- Carries six bought buttons on an operator's station, and closes its top and front.
- Datum: the conveyor beam's outer face, at the beam's mid-height.
- Box: 231 mm wide. Its side edges slope from 49 mm high, 10 mm out from the beam, to 13 mm at 127 mm out; its floor's underside is 68 mm below the datum.
- M4 nuts in that floor, 108 mm out and 80 mm each side of the middle.
- Buttons: 22 mm thread, 29 mm collar, 38 mm deep. One is an emergency stop with a 40 mm head, struck with up to 150 N.
- Must come off with the buttons in it, with the box staying on the beam.
- Gloved hands, paint mist, solvent wipes.
- Quantity: 40 a year.

Gloved hands need spacing. I set the buttons in three columns 65 mm apart and two rows 52 mm apart. Between the stop's head and the next collar that leaves 52 − 20 − 14.5 = 17.5 mm.

The top follows the box's 17° slope and faces the operator. It is one strip of 2 mm mild steel, 235 mm wide, with a sloping top, an 85 mm front and a 32 mm lip turned under the box. It has no side walls, because the box has them; the strip overhangs them by 2 mm each side.

Two 4.5 mm holes in the lip take screws from below, so no head lies where paint settles. With these out, the cover pulls forward with its buttons.

Laser cutting makes the six 22.4 mm holes in the flat blank, and two bends finish the part. No tool has to be paid for.

The model, in FreeCAD:

```python
"""Button cover."""

import math
import FreeCAD as App
import Part
from FreeCAD import Vector

CLEAR = {3: 3.4, 4: 4.5, 5: 5.5, 6: 6.6, 8: 9, 10: 11, 12: 13.5, 16: 17.5, 20: 22}  # ISO 273 clearance holes


def grid(xs, ys):
    return [(x, y) for x in xs for y in ys]


def both(v):
    return -v, v


def round_bends(shape, x, r):
    """Fillet the full-length edges along Y that lie at x."""
    edges = [e for e in shape.Edges if abs(e.CenterOfMass.x - x) < 1e-3 and abs(e.Length - BOX_L) < 1e-3]
    return shape.makeFillet(r, edges)


BOX_L = 235
BOX_OUT = 130
BOX_LOW, BOX_BROW, BOX_HIGH = -70, 15, 55  # from the beam's middle
BOX_SLOPE = math.atan2(BOX_HIGH - BOX_BROW, BOX_OUT)
BOX_BUTTONS, BOX_LID_SCREWS = grid((-65, 0, 65), both(26)), grid([22 - BOX_OUT], both(80))

t = 2  # sheet thickness and inner bend radius
sin, cos, tan = math.sin(BOX_SLOPE), math.cos(BOX_SLOPE), math.tan(BOX_SLOPE)

# Bent sheet: outer side, then back along the inner side
profile = [
    (-1, BOX_HIGH - tan),
    (-BOX_OUT, BOX_BROW),
    (-BOX_OUT, BOX_LOW),
    (32 - BOX_OUT, BOX_LOW),
    (32 - BOX_OUT, BOX_LOW + t),
    (t - BOX_OUT, BOX_LOW + t),
    (t - BOX_OUT, BOX_BROW + t * tan - t / cos),
    (-1 + t * sin, BOX_HIGH - tan - t * cos),
]
points = [Vector(x, -BOX_L / 2, z) for x, z in profile]
cover = Part.Face(Part.makePolygon(points + points[:1])).extrude(Vector(0, BOX_L, 0))
cover = round_bends(cover, -BOX_OUT, 2 * t)
cover = round_bends(cover, t - BOX_OUT, t)

# Holes, with 1 mm of overrun on each side of the sheet
top = Vector(-BOX_OUT / 2, 0, (BOX_BROW + BOX_HIGH) / 2)
normal = Vector(-sin, 0, cos)
holes = []
for u, v in BOX_BUTTONS:
    base = top + Vector(v * cos, u, v * sin) - normal * (t + 1)
    holes.append(Part.makeCylinder(22.4 / 2, t + 2, base, normal))  # IEC 60947 buttons of 22
for x, y in BOX_LID_SCREWS:
    holes.append(Part.makeCylinder(CLEAR[4] / 2, t + 2, Vector(x, y, BOX_LOW - 1)))

result = cover.cut(holes)
Part.show(result)
```
